Please draw the plate that joins a quadcopter's motor to its arm. Two identical ones, 20 mm apart, serve each of four motors: 240 a year, at low cost.

From the motor's axis, with x pointing outward along the arm:

- The motor base has M3 threads on two crossed lines, 19 mm apart at 45° and 16 mm apart at 135°. Its four feet lie on these diagonals within a 24.5 mm circle, and cooling air enters between them.
- Two arm uprights, 2 mm thick, have tabs 7 mm long and 2 mm high, centred at (-21, ±12.2) and turned 2.5° to close outward. The tabs must hold unaided.
- Three 1.5 mm leads come up from the arm side into the motor.

Thrust is 5 N and peak torque 0.083 N m. Each motor screw clamps with about 180 N.

Low cost and a flat job point to 2 mm phenolic laminate, routed in one set-up. One shape serves above and below, since both decks take the same screws and tabs.

Spokes 7 mm wide lie on the diagonals, under the motor's feet and round its screws. The three sectors between them are cut away to a 14 mm radius, so air reaches the motor. The fourth, toward the arm, becomes a slot 10 mm wide for the leads.

The tab slots are 6.94 mm long, a 0.06 mm press, with reliefs in their long sides so that the ends bear fully. Torque reaches the uprights as a pair of forces about 24 mm apart: 83 / 24 = 3.5 N each.

The outline runs from an 18.5 mm nose radius to 28 mm at the back. This leaves only about 1.1 mm of sheet outside the rear reliefs, which is the place to watch when pressing in the tabs.

CAD program (build123d, mm):

```python
"""Motor deck."""

import math
from build123d import *

SIDES = (1, -1)
MOTOR_R = 150
SHEET = 2  # as measured on the batch
M3_HOLE = 3.2
HUB_CORNER_R = 64.5
INSIDE_R = 1  # the cutter leaves round corners
WEB_Y, WEB_TOE = 15, 2.5  # an upright's middle plane 64.5 mm out from the craft's centre, and its angle to the arm
DECK_TAB = (129, 7)
TAB_GRIP = 0.06  # a tab is pressed in between the square ends of its slot
SLOT_W = SHEET + 0.04
SLOT_RELIEF_R = 0.65
DECK_R = 18.5
DECK_BACK, DECK_BACK_W = 31, 28
DECK_WINDOW_R, DECK_SPOKE, DECK_APEX_R = 14, 7, 2
DECK_SLOT_END, DECK_SLOT_W = 27, 10
DECK_BORE = 6
MOTOR_CROSS = (19, 16)
MOTOR_HOLES = [(s * span / 2 * math.cos(math.radians(a)), s * span / 2 * math.sin(math.radians(a))) for span, a in zip(MOTOR_CROSS, (45, 135)) for s in SIDES]


def turned(angle, x, y):
    c, s = math.cos(math.radians(angle)), math.sin(math.radians(angle))
    return x * c - y * s, x * s + y * c


def web_place(side, x):
    """A point of an upright's middle plane, with x out along the arm from the craft's centre."""
    return Pos(HUB_CORNER_R, side * WEB_Y) * Rot(0, 0, -side * WEB_TOE) * Pos(x - HUB_CORNER_R, 0)


def tab_slot(length):
    """Its reliefs lie in the long sides, so that both ends stay whole."""
    with BuildSketch() as slot:
        Rectangle(length, SLOT_W)
        with GridLocations(length - 2 * SLOT_RELIEF_R, SLOT_W, 2, 2):
            Circle(SLOT_RELIEF_R)
    return slot.sketch


def spoke_gap(spoke, reach):
    """The quarter about +x that is left between two diagonal spokes."""
    apex = spoke / math.sqrt(2)
    with BuildSketch() as gap:
        Polygon((apex, 0), (apex + reach, -reach), (apex + reach, reach), align=None)
    return gap.sketch


slot, gap = tab_slot(DECK_TAB[1] - TAB_GRIP), spoke_gap(DECK_SPOKE, DECK_BACK)
flank = math.degrees(math.atan2(DECK_BACK_W / 2, -DECK_BACK) - math.acos(DECK_R / math.hypot(DECK_BACK, DECK_BACK_W / 2)))
with BuildSketch() as sector:
    add(gap)
    Circle(DECK_WINDOW_R, mode=Mode.INTERSECT)
    fillet(sector.vertices().sort_by(Axis.X)[1:], INSIDE_R)
    fillet(sector.vertices().sort_by(Axis.X)[0], DECK_APEX_R)
with BuildSketch() as lead_slot:
    add(gap, rotation=180)
    Rectangle(2 * DECK_SLOT_END, DECK_SLOT_W, mode=Mode.INTERSECT)
    fillet(lead_slot.vertices().group_by(Axis.X)[0], INSIDE_R)
    fillet(lead_slot.vertices().sort_by(Axis.X)[-3:], DECK_APEX_R)
with BuildPart() as deck:
    with BuildSketch():
        with BuildLine():
            ThreePointArc(turned(-flank, DECK_R, 0), (DECK_R, 0), turned(flank, DECK_R, 0))
            Polyline(turned(flank, DECK_R, 0), (-DECK_BACK, DECK_BACK_W / 2), (-DECK_BACK, -DECK_BACK_W / 2), turned(-flank, DECK_R, 0))
        make_face()
        for angle in (-90, 0, 90):
            add(sector.sketch, rotation=angle, mode=Mode.SUBTRACT)
        add(lead_slot.sketch, mode=Mode.SUBTRACT)
        with Locations(*[Pos(-MOTOR_R, 0) * web_place(s, DECK_TAB[0]) for s in SIDES]):
            add(slot, mode=Mode.SUBTRACT)
    extrude(amount=SHEET)
    Hole(DECK_BORE / 2)
    with Locations(*MOTOR_HOLES):
        Hole(M3_HOLE / 2)

result = deck.part
```
